A gripper's two jaws are one part, the second turned over, so 1,000 a year. From the pivot axis: the pin is 11.08 mm in diameter, the slot walls are 25.4 apart, and the cylinder block stands 12.7 behind. A roller, 9.5 mm in diameter, moves on a line 38.1 mm inward, from 3.7 behind the pivot to 7.2 ahead, to swing the jaw from 1 degree past parallel to 15 open. Each jaw has its own roller, 7.9 mm long, on its side of the middle plane; both share one pin in a 16 mm window of a 23 mm wide yoke.

The gripping face lies 6.35 mm inward of the pivot and has 5/16-18 threads at 24.6 and 75.4 mm. At 10 bar the roller pushes with 1,616 N, twice that if this jaw alone jams, and the outer thread sees 816 N. Grease must reach the pivot from outside, among oil and chips.

The roller contact decides the steel: 42CrMo4, milled from flat bar, with the arm induction hardened to 52 HRC and the sides, pivot bore and fork ground.

The arm ends in a fork whose centre line passes 3 mm behind the pivot, which puts the swing where it is wanted. The slot is 9.55 mm wide, with a 9.75 mm root as run-out for the wheel. The tongue is 6.2 mm thick and starts 0.2 mm off the middle plane, so two jaws pass with 0.4 mm between them. Its prongs are the weak point, at about 400 MPa when both jaws grip at 10 bar, before the effect of the root's curve.

The finger has strength to spare: 816 N × 50.8 mm at the inner thread gives 52 MPa. It tapers by 5 degrees to 11.1 mm at the tip. The heel's 12.4 mm radius clears the block by 0.3 mm, and a 2 mm hole through it brings grease to the bore.

CAD program (build123d, mm):

```python
"""Jaw."""

from collections import namedtuple
from math import cos, radians, sin, tan
from build123d import *

IN = 25.4
EDGE = 0.3  # break on outside edges
LEAD = 0.4  # lead-in at pin holes and pilots
Thread = namedtuple("Thread", "name d pitch drill")
UNC_5_16 = Thread("5/16-18 UNC", 5 / 16 * IN, IN / 18, 6.55)
SLOT = IN
PIVOT_X = 1.5 * IN
PIVOT_D = 7 / 16 * IN
GREASE_HOLE = 2
GREASE_MOUTH = 3
JAW_T, JAW_REACH, JAW_GAP = SLOT - 0.15, 88.1, 2.5 * IN
GRIP_X = JAW_GAP / 2 - PIVOT_X
JAW_TAPER, ROOT_R, TIP_R = 5, 4.8, 0.5
ARM_L, ARM_FRONT, ARM_SLOPE = 23.1, 8.9, 10
TOOL_HOLES = (24.6, JAW_REACH - IN / 2)  # for the user's pads; tapped 5/16-18 UNC right through
HEEL_R, BACK_RELIEF, SHOULDER_R = 12.4, 1.5, 1
TONGUE_L, TONGUE_FRONT, TONGUE_R, TONGUE_CORNER = 42, 5.4, 3.2, 1.2
TONGUE_Z, TONGUE_T = 0.2, 6.2  # beside the middle plane, so that the two tongues pass each other
FORK_OFFSET, FORK_END, FORK_LEAD = 3, 36.5, 0.6  # the roller's centre runs between 38.0 and 38.7
ROLLER_D = 9.5
FORK_W = ROLLER_D + 0.05
FORK_ROOT_D = FORK_W + 0.2  # wider than the flanks, as a run-out for the grinding wheel


def pin_hole(d, depth):
    """A fitting hole with its lead-in, at the current locations."""
    CounterSinkHole(d / 2, d / 2 + LEAD, depth, 90)


def corners(sketch, *points):
    """The sketch's vertices at these points."""
    return [sketch.vertices().sort_by_distance((*point, 0))[0] for point in points]


def jaw_back(x):
    """The point at x on the jaw's rear edge, which falls away from the block."""
    return x, HEEL_R / cos(radians(BACK_RELIEF)) + x * tan(radians(BACK_RELIEF))


def jaw_flank(y):
    """The point at y on the jaw's tapered outer face."""
    return HEEL_R / cos(radians(JAW_TAPER)) + y * tan(radians(JAW_TAPER)), y


HEEL_FROM = jaw_back(-HEEL_R * sin(radians(BACK_RELIEF)))
HEEL_TO = jaw_flank(-HEEL_R * sin(radians(JAW_TAPER)))
JAW_TIP = (jaw_flank(-JAW_REACH), (GRIP_X, -JAW_REACH))
JAW_ROOT = (GRIP_X, -ARM_FRONT - (ARM_L + GRIP_X) * tan(radians(ARM_SLOPE)))


def jaw_outline():
    """Finger, heel and short arm."""
    with BuildSketch() as outline:
        with BuildLine():
            Polyline(HEEL_TO, *JAW_TIP, JAW_ROOT, (-ARM_L, -ARM_FRONT), jaw_back(-ARM_L), HEEL_FROM)
            RadiusArc(HEEL_FROM, HEEL_TO, HEEL_R)
        make_face()
        fillet(corners(outline, JAW_ROOT), ROOT_R)
        fillet(corners(outline, *JAW_TIP), TIP_R)
    return outline.sketch


def tongue_outline(fork_w=FORK_W):
    """The forked end of the short arm, which straddles a roller."""
    end = (jaw_back(-TONGUE_L), (-TONGUE_L, -TONGUE_FRONT))
    with BuildSketch() as tongue:
        Polygon(*end, (-ARM_L, -TONGUE_FRONT), (-ARM_L, -ARM_FRONT), HEEL_FROM, align=None)
        fillet(corners(tongue, (-ARM_L, -TONGUE_FRONT)), TONGUE_R)
        chamfer(corners(tongue, *end), TONGUE_CORNER)
        SlotCenterPoint((-TONGUE_L, FORK_OFFSET), (-FORK_END, FORK_OFFSET), fork_w, mode=Mode.SUBTRACT)
        with Locations((-FORK_END, FORK_OFFSET)):
            Circle(FORK_ROOT_D / 2, mode=Mode.SUBTRACT)
        chamfer(corners(tongue, *[(-TONGUE_L, FORK_OFFSET + side * fork_w / 2) for side in (1, -1)]), FORK_LEAD)
    return tongue.sketch


outline, tongue = jaw_outline(), tongue_outline()
with BuildPart() as jaw:
    extrude(outline, amount=JAW_T / 2, both=True)
    levels = jaw.edges().group_by(Axis.Z)
    chamfer(levels[0] + levels[-1], EDGE)
    extrude(tongue, amount=TONGUE_Z + TONGUE_T + 2 * SHOULDER_R, both=True)
    with BuildSketch(Plane.XZ):  # a step from each side leaves the tongue
        with Locations((-ARM_L - JAW_T / 2, TONGUE_Z + TONGUE_T / 2)), GridLocations(0, JAW_T + TONGUE_T, 1, 2):
            RectangleRounded(JAW_T, JAW_T, SHOULDER_R)
    extrude(amount=HEEL_R, both=True, mode=Mode.SUBTRACT)
    with Locations(Plane.XY.offset(JAW_T / 2), Plane.YX.offset(JAW_T / 2)):
        pin_hole(PIVOT_D, JAW_T)
    with Locations(*[Plane((GRIP_X, -reach, 0), z_dir=(-1, 0, 0)) for reach in TOOL_HOLES]):
        Hole(UNC_5_16.d / 2, HEEL_R - GRIP_X)
    with Locations(Plane.YZ.offset(HEEL_R)):
        CounterSinkHole(GREASE_HOLE / 2, GREASE_MOUTH / 2, HEEL_R, 90)

result = jaw.part
```
